This shaft carries the turning frame of a 600 kg glass lifter and brings the vacuum through to it. Depths are from the glass.

- Frame: a 12 mm disc at depth 116 to 128, with a sharp-edged 50 mm centre hole and six M10 threads on a 78 mm circle. The shaft enters from the glass side.
- Bearings: two 32008 (bore 40, width 19, corner clears R1), large faces outward at depths 131 and 214. The rear ring is pressed on; the front one must slide for adjustment.
- A cap reaches depth 221. After it come a 1.5 mm tab washer with a 5.7 mm tongue, 15.3 mm from the axis, and an M36 x 1.5 nut that ends at 240.
- Vacuum fittings: G3/8 at both ends, threads up to 10 mm long.

The upright pane hangs 5.9 kN at depth 0, and its direction on the shaft reverses as the frame turns. Flat, it pulls 5.9 kN along the axis. We build 200 a year.

Reversed bending decides this part. At the rear bearing's shoulder it is 5.9 kN x 131 mm = 771 N m, which gives 124 MPa in the 40 mm seat with its 12 mm bore. I turn it from tempered 42CrMo4 and grind the seats, the fillet and the pilot in one holding, so that they run true.

The shoulder's fillet is R1, the most that the bearing's corner clears. Where the 49.95 mm pilot meets the flange, an R3 relief is cut into the pilot, so the disc's sharp edge seats flat and the root is still round.

The 100 mm flange is 12 mm thick, with six 11 mm holes. The rear seat is 40.02 mm for the press fit and the front one 39.98 mm to slide; between them the shank drops to 39 mm, so the rear ring passes freely. The nose has the M36 x 1.5 thread and a 6 mm keyway for the washer's tongue. G3/8 threads 13 mm deep are cut in both ends of the bore.

The part in FreeCAD (millimetres):

```python
"""Spindle. Hollow, so that it carries the vacuum to the frame; Z is the depth."""

import math
import FreeCAD as App
import Part
from FreeCAD import Vector

RUNNING = 0.05
G38 = 16.662
G38_DRILL = 15.25
CLEAR = {3: 3.4, 4: 4.5, 5: 5.5, 6: 6.6, 8: 9, 10: 11, 12: 13}
ARM = 50
ARM_BACK = 66
ARM_FRONT = ARM_BACK + ARM
PLATE_12 = 12
BOSS_FRONT = 214
BEARING_D = 40
BEARING_T = 19
REAR_SEAT_D, FRONT_SEAT_D = BEARING_D + 0.02, BEARING_D - 0.02  # m5 for the cone that is pressed on, g6 for the one that the nut moves
SHANK_D = 39
PILOT_HOLE = 50  # centres the index disc on the spindle
PILOT_D = PILOT_HOLE - RUNNING
BEARING_CORNER, PILOT_RELIEF_R = 1, 3  # the spindle bends to and fro as it turns, so both its shoulders have round roots
FELT_ROOM = 3
BOSS_BACK = ARM_FRONT + PLATE_12 + FELT_ROOM
REAR_BEARING, FRONT_BEARING = BOSS_BACK, BOSS_FRONT - BEARING_T
FLANGE_D, FLANGE_T, FLANGE_PCD, FLANGE_SCREW, FLANGE_SCREWS = 100, 12, 78, 10, 6
SPINDLE_BACK, SPINDLE_FRONT, SPINDLE_BORE = ARM_FRONT - FLANGE_T, 240, 12
NOSE_THREAD = 36
NOSE_RELIEF_D = 33.6
NOSE_RELIEF = 4
PIPE_TAP, PIPE_DRILL = 13, 17
CAP_T = 6
CAP_HUB_T = 1
CAP_FRONT = BOSS_FRONT + CAP_HUB_T + CAP_T
KEYWAY_W = 6
KEYWAY_FLOOR = 15
LEAD_IN = 1


def rod(d, start, end):
    """A cylinder between two points."""
    way = end - start
    return Part.makeCylinder(d / 2, way.Length, start, way)


def blind_hole(d, mouth, way, depth):
    """A drilled hole that ends in the drill's 118 degree point."""
    floor = mouth + way * depth
    point = Part.makeCone(d / 2, 0, d / 2 / math.tan(math.radians(59)), floor, way)
    return rod(d, mouth, floor).fuse(point)


def section(*points):
    """Straight edges through points that are given as (radius, z)."""
    return Part.makePolygon([Vector(r, 0, z) for r, z in points]).Edges


def arc(*points):
    """An arc through three points that are given as (radius, z)."""
    return Part.Arc(*[Vector(r, 0, z) for r, z in points]).toShape()


nose = BOSS_FRONT - 1
flange_r, pilot_r, rear_r = FLANGE_D / 2, PILOT_D / 2, REAR_SEAT_D / 2
shank_r, front_r = SHANK_D / 2, FRONT_SEAT_D / 2
relief_r, thread_r = NOSE_RELIEF_D / 2, NOSE_THREAD / 2

# Half section, with the round roots and the lead-in chamfers
relief_start = (pilot_r, ARM_FRONT)
relief_end = (pilot_r, ARM_FRONT + 2 * PILOT_RELIEF_R)
corner_start = (rear_r + BEARING_CORNER, REAR_BEARING)
corner_end = (rear_r, REAR_BEARING + BEARING_CORNER)
corner_sag = BEARING_CORNER * (1 - math.sqrt(0.5))

edges = section(
    (0, SPINDLE_BACK),
    (flange_r - LEAD_IN, SPINDLE_BACK),
    (flange_r, SPINDLE_BACK + LEAD_IN),
    (flange_r, ARM_FRONT),
    relief_start,
)
edges.append(arc(relief_start, (pilot_r - PILOT_RELIEF_R, ARM_FRONT + PILOT_RELIEF_R), relief_end))
edges += section(
    relief_end,
    (pilot_r, REAR_BEARING - LEAD_IN),
    (pilot_r - LEAD_IN, REAR_BEARING),
    corner_start,
)
edges.append(arc(corner_start, (rear_r + corner_sag, REAR_BEARING + corner_sag), corner_end))
edges += section(
    corner_end,
    (rear_r, REAR_BEARING + BEARING_T),
    (shank_r, REAR_BEARING + BEARING_T),
    (shank_r, FRONT_BEARING - 1),
    (front_r, FRONT_BEARING - 1),
    (front_r, nose - LEAD_IN),
    (front_r - LEAD_IN, nose),
    (relief_r, nose),
    (relief_r, nose + NOSE_RELIEF),
    (thread_r, nose + NOSE_RELIEF),
    (thread_r, SPINDLE_FRONT - LEAD_IN),
    (thread_r - LEAD_IN, SPINDLE_FRONT),
    (0, SPINDLE_FRONT),
    (0, SPINDLE_BACK),
)
spindle = Part.Face(Part.Wire(edges)).revolve(Vector(0, 0, 0), Vector(0, 0, 1), 360)

# Vacuum bore, with a pipe thread at each end
spindle = spindle.cut(rod(SPINDLE_BORE, Vector(0, 0, SPINDLE_BACK), Vector(0, 0, SPINDLE_FRONT)))
for end, way in ((SPINDLE_BACK, 1), (SPINDLE_FRONT, -1)):
    mouth = Vector(0, 0, end)
    spindle = spindle.cut(blind_hole(G38_DRILL, mouth, Vector(0, 0, way), PIPE_DRILL))
    spindle = spindle.cut(rod(G38, mouth, Vector(0, 0, end + way * PIPE_TAP)))

# Flange screws
for i in range(FLANGE_SCREWS):
    angle = 2 * math.pi * i / FLANGE_SCREWS
    x, y = FLANGE_PCD / 2 * math.cos(angle), FLANGE_PCD / 2 * math.sin(angle)
    spindle = spindle.cut(rod(CLEAR[FLANGE_SCREW], Vector(x, y, SPINDLE_BACK), Vector(x, y, ARM_FRONT)))

# Keyway, round at its back end and open at the front
half = KEYWAY_W / 2
right = Vector(half, KEYWAY_FLOOR, CAP_FRONT)
left = Vector(-half, KEYWAY_FLOOR, CAP_FRONT)
keyway_top = SPINDLE_FRONT + KEYWAY_W
keyway_edges = [Part.Arc(right, Vector(0, KEYWAY_FLOOR, CAP_FRONT - half), left).toShape()]
keyway_edges += Part.makePolygon([
    left,
    Vector(-half, KEYWAY_FLOOR, keyway_top),
    Vector(half, KEYWAY_FLOOR, keyway_top),
    right,
]).Edges
keyway = Part.Face(Part.Wire(keyway_edges)).extrude(Vector(0, NOSE_THREAD / 2, 0))
spindle = spindle.cut(keyway)

result = spindle
Part.show(result)
```
